Design the left shoulder piece of a worn measuring arm. It turns on the shoulder link about a fore-and-aft axis and carries two upper-arm tubes that hang from it. Datum: the point where the link's centre line crosses that axis; distances go back and down.

- The link's round eye has a radius of 12 mm and turns in front of a plane 6.5 mm back.
- Behind that plane sits a bearing sleeve, 18 mm in diameter and length, with a 21 mm flange 2 mm thick. Its two flats set its stop dogs for mid-travel: they slope 42.5° from level, down and outward, and come level when the arm is raised that far sideways.
- A 1 mm sensor board, 17 mm across with two flats 12.8 mm apart, ends 24.3 mm behind the plane, under a 24 mm cap with screws at ±9.3 mm. Between sleeve and board turns the shaft's head, 11.4 mm in diameter.
- Tubes: 12.7 mm, vertical, 9.5 and 47.5 mm back. The front one ends 14.5 mm down and is held by a 2.5 mm cross pin 3.5 mm from its end. The rear one runs past to 14 mm above the axis.
- Loads: 5.6 N m of twist; 7.5 N m of bending, fore and aft or sideways.
- Ten a year.

A fore-and-aft cartridge seat crossing two vertical tube seats is a poor shape for a mill, and ten a year pay for no mould. It is sintered in PA12; the sleeve is bonded in, and the rear tube seat is reamed.

The tube seats start 13 mm below the axis, 1 mm clear of the eye, and end at 32 mm. The front one is blind and 17.5 mm deep; the rear one is open, so its tube can run up behind the cap. If the rear seat took the bending alone, its peak pressure would be 6 x 7500 / (12.73 x 19²), about 10 MPa.

The cross pin may have to take all the twist. In the plain 17 mm wide body it would bear on 2 mm of nylon a side, at 75 MPa, which fails. Two 8 mm bosses lengthen its seat to 22 mm: 4.5 mm a side and 28 MPa.

The front seat is cut open at the front. It isn't reamed, and a sintered hole can be 0.2 mm out: at the rear seat's 12.73 mm it could come out 0.17 mm too small for the tube. So it is drawn at 13 mm, which leaves at least 0.1 mm of play; the cross pin and the reamed rear seat still hold the tubes.

The model, in FreeCAD:

```python
"""Left eye housing. Abduction housing, with the seats of both upper tubes. The rear seat is reamed; the front one is open, and shows its tube.
The origin is the brief's datum; x points outward, y back and z up, so distances down are negative."""

import FreeCAD as App
import Part
from FreeCAD import Vector

RANGE = dict(abduction=(-25, 110))
SMALL = dict(outer=16, sleeve=18, housing=24, screw_r=9.3, dog=2.6, dog_r=9.2)  # bearings 688
BEARING_W = 5
BEARING_GAP = 6
LIP = 1.1
WAVE_H = 0.9
FRONT_BEARING = -(LIP + WAVE_H + BEARING_W)
SLEEVE_L = -FRONT_BEARING + BEARING_GAP + BEARING_W
FLANGE_T = 2
FLANGE_FLAT = 0.25
SHAFT_HEAD = 3.5
AIR_GAP, CHIP_H, BOARD_T = 0.8, 1, 1.0
HOUSING_L = SLEEVE_L + SHAFT_HEAD + AIR_GAP + CHIP_H + BOARD_T
ENCODER_D, ENCODER_W = 17, 12.8
LUG_GAP = 0.5
BOND = 0.2  # on the diameter of a bonded seat in a sintered piece
PILOT = 1.7
TUBE_SOCKET = 17
TUBE_SEAT = 12.73  # reamed
FRONT_SEAT = 13  # left as sintered, which can be 0.2 out
CROSS_PIN = 2.5
TUBE_PIN = 3.5
EYE_SHANK = 12
EYE_FACE = LUG_GAP + EYE_SHANK / 2
TUBE_PITCH, FRONT_Y, SEATS_Y, SEATS_Z = 38, 9.5, 4, (-32, -13)  # the upper tubes and their block, from the abduction axis
REAR_Y = FRONT_Y + TUBE_PITCH
FRONT_TOP = -14.5
FRONT_PIN_L, FRONT_PIN_BOSS = 22, 8  # the front tube's pin takes the upper arm's twist into the housing
X, Y, Z = Vector(1, 0, 0), Vector(0, 1, 0), Vector(0, 0, 1)


def rod(d, start, end):
    """A round bar between two points."""
    way = Vector(*end) - Vector(*start)
    return Part.makeCylinder(d / 2, way.Length, Vector(*start), way)


def disc(d, z0, z1):
    return rod(d, (0, 0, z0), (0, 0, z1))


def slab(x, y, z):
    """A box from its three pairs of limits."""
    return Part.makeBox(x[1] - x[0], y[1] - y[0], z[1] - z[0], Vector(x[0], y[0], z[0]))


def mouth(d, at, into, size=0.5):
    """The lead-in chamfer of a hole."""
    return Part.makeCone(d / 2 + size, d / 2, size, Vector(*at), into)


def both(half):
    return (-half, half)


def middle(axis):
    return sum(RANGE[axis]) / 2


def flange_d(size):
    return 2 * size["dog_r"] + size["dog"]


def flatted(d, width, z0, z1):
    """A disc with two flats, square to x."""
    return disc(d, z0, z1).common(slab(both(width / 2), both(d), (z0, z1)))


def flange(size, play=0.0):
    """Its flats clock the dogs in the housing."""
    flat = size["sleeve"] / 2 + FLANGE_FLAT + play / 2
    return flatted(flange_d(size) + play, 2 * flat, -FLANGE_T, 0)


def cartridge_room(size):
    """What a housing leaves free: flange pocket, sleeve seat, board pocket and screw pilots."""
    room = [
        disc(size["sleeve"] + BOND, -SLEEVE_L - BOND, 0),
        disc(size["outer"] - 1.6, -SLEEVE_L - SHAFT_HEAD - 0.6, -SLEEVE_L),
        disc(ENCODER_W - 1, -HOUSING_L, -SLEEVE_L),
        flatted(ENCODER_D + 0.3, ENCODER_W + 0.3, -HOUSING_L, -HOUSING_L + BOARD_T),
    ]
    for x in both(size["screw_r"]):
        room.append(rod(PILOT, (x, 0, -HOUSING_L), (x, 0, -HOUSING_L + 5.5)))
    return flange(size, BOND).multiFuse(room).removeSplitter()


SEAT = App.Placement(Vector(0, 0, 0), App.Rotation(Y, middle("abduction"))) * App.Placement(
    Vector(0, EYE_FACE, 0), App.Rotation(Z, -X, -Y, "ZXY"))


def tube_pair(width, z):
    """Plan round both upper tubes."""
    r = width / 2
    a, b = Vector(r, FRONT_Y, z), Vector(r, REAR_Y, z)
    c, d = Vector(-r, REAR_Y, z), Vector(-r, FRONT_Y, z)
    return Part.Face(Part.Wire([
        Part.LineSegment(a, b).toShape(),
        Part.Arc(b, Vector(0, REAR_Y + r, z), c).toShape(),
        Part.LineSegment(c, d).toShape(),
        Part.Arc(d, Vector(0, FRONT_Y - r, z), a).toShape(),
    ]))


low, high = SEATS_Z
pin_ends = [(x, FRONT_Y, FRONT_TOP - TUBE_PIN) for x in both(FRONT_PIN_L / 2)]

part = disc(SMALL["housing"], -HOUSING_L, 0).transformed(SEAT.toMatrix())
part = part.fuse(slab(both(TUBE_SOCKET / 2), (EYE_FACE, EYE_FACE + HOUSING_L), (high - 1, -6)))
part = part.fuse(tube_pair(TUBE_SOCKET, low).extrude(Vector(0, 0, high - low)))
part = part.fuse(rod(FRONT_PIN_BOSS, *pin_ends)).removeSplitter()
part = part.cut(slab(both(TUBE_SOCKET), (-10, SEATS_Y), SEATS_Z))
for d, y, top in ((FRONT_SEAT, FRONT_Y, FRONT_TOP), (TUBE_SEAT, REAR_Y, high)):
    part = part.cut(rod(d, (0, y, low), (0, y, top)))
    part = part.cut(mouth(d, (0, y, low), Z))
part = part.cut(rod(CROSS_PIN, *pin_ends))
part = part.cut(cartridge_room(SMALL).transformed(SEAT.toMatrix()))

result = part.removeSplitter()
Part.show(result)
```
